We need the structural part of a robot's upper arm, 120 a year. It hangs from the shoulder fork and holds the servo and the bearing block that turn the forearm.

Datum: the arm's axis and the fork's foot, a 24 mm square face with two M4 threads, 4 mm off the axis and 12 mm apart. The servo's end face is 34 mm to the same side, with four M3 threads (16 × 20 mm) centred 31 mm down; the servo's case begins 14 mm down, and a small boss on the arm's axis rises to 11 mm. The bearing block, 67.6 mm across and 44.45 mm deep, lies 101.5 to 131 mm down, with two M4 threads in each end, 28 mm apart and 116 mm down. A cable comes down in a 7 mm groove in the fork's other side, 10 mm off the axis; its 10 × 5 mm plug has to pass beside the fork.

Two cover halves, 79.6 mm square inside, with pockets 1 mm deep for the heads of the servo's screws, are screwed on at either side with M3, 61 mm down and 10 mm off the middle. The hand, 473 mm down, may be tugged with 100 N in any direction.

The tug makes 47 N m at the fork. An upside-down U takes it: the back lies under the fork, and the bearing block closes the legs at the bottom. It is bent from flat 5052 strip, 44.45 mm wide like the block, so there is no outline to cut.

The worst pull is the one that swings both legs edgewise, because it twists the back on each side of the fork with half the moment. In 4.76 mm strip that is 23.6 N m / 313 mm³ = 75 MPa of shear, against about 110 at yield. The cable's hole raises this on one side, so the frame has to be tested. Strip of 3.04 mm would see 180 MPa and fail. The inside radius is 9 mm, nearly twice the thickness, which is gentle on the quarter-hard temper.

The legs are 68 mm apart, so the block slides in with 0.4 mm of play. Over the legs it is 77.5 mm, so the block's screws are countersunk to fit under the cover. A 14 mm hole, centred 14 mm off the axis, passes the plug beside the fork and the cable below its groove. The cover's M3 threads are cut in the legs. All holes are drilled in a jig after bending.

CAD program (CadQuery, mm):

```python
"""Upper arm frame. The arm's axis is x = y = 0; z counts up from the robot's floor, with the fork's foot at 1207. The servo's end face is toward +x."""

import cadquery as cq

PLATE = 4.76
CLEAR = {2.5: 2.9, 3: 3.4, 4: 4.5, 5: 5.5, 6: 6.6, 10: 11}
UPPER_ARM_SCREW = (10, 1146)
PLUG_WAY = 13
SMALL_SERVO = dict(nose=12, tail=34, wide=14, half=17, horn=20, proud=3, circle=14, screw=2.5, idler=3, feet=((27, 7), (27, -7)))
SERVO_TAIL_SCREWS = (16, 20)
FORK_THICK = 24
FORK_FOOT = 1207
FORK_SCREWS = ((4, 6), (4, -6))
FRAME_HALF, TWIST_SERVO_Z, TWIST_BLOCK_Z, TWIST_SCREWS = 44.45 / 2, 1176, (1076, 1105.5), 14
FRAME_THICK, FRAME_BEND = PLATE, 9  # a tug on the hand twists the frame's back beside the fork
SUNK_HEAD = 8.96


def rounded_block(half, foot, top, r):
    """A block as wide as the frame, with its two upper edges along y rounded."""
    return (
        cq.Workplane("XY", origin=(0, 0, foot))
        .box(2 * half, 2 * FRAME_HALF, top - foot, centered=(True, True, False))
        .edges("|Y and >Z")
        .fillet(r)
    )


def sunk(body, plane):
    """For countersunk screws M4; z points out of the face."""
    return (
        body.copyWorkplane(cq.Workplane(plane))
        .rarray(2 * TWIST_SCREWS, 1, 2, 1)
        .cskHole(CLEAR[4], SUNK_HEAD, 90, depth=8)
    )


x, top, foot = SMALL_SERVO["tail"], FORK_FOOT - FRAME_THICK, TWIST_BLOCK_Z[0]
y, z = UPPER_ARM_SCREW

frame = rounded_block(x + FRAME_THICK, foot, FORK_FOOT, FRAME_BEND + FRAME_THICK).cut(
    rounded_block(x, foot, top, FRAME_BEND)
)

fork_screws = cq.Workplane("XY", origin=(0, 0, top)).pushPoints(FORK_SCREWS).circle(CLEAR[4] / 2).extrude(FRAME_THICK)
plug_way = cq.Workplane("XY", origin=(-FORK_THICK / 2 - 2, 0, top)).circle((PLUG_WAY + 1) / 2).extrude(FRAME_THICK)
servo_screws = (
    cq.Workplane("YZ", origin=(0, 0, TWIST_SERVO_Z))
    .rarray(*SERVO_TAIL_SCREWS, 2, 2)
    .circle(CLEAR[3] / 2)
    .extrude(50)
)
arm_screws = cq.Workplane("YZ", origin=(0, 0, z)).rarray(2 * y, 1, 2, 1).circle(3 / 2).extrude(50, both=True)
frame = frame.cut(fork_screws).cut(plug_way).cut(servo_screws).cut(arm_screws)

for s in (1, -1):
    frame = sunk(frame, cq.Plane((s * (x + FRAME_THICK), 0, sum(TWIST_BLOCK_Z) / 2), (0, 1, 0), (s, 0, 0)))

result = frame
```
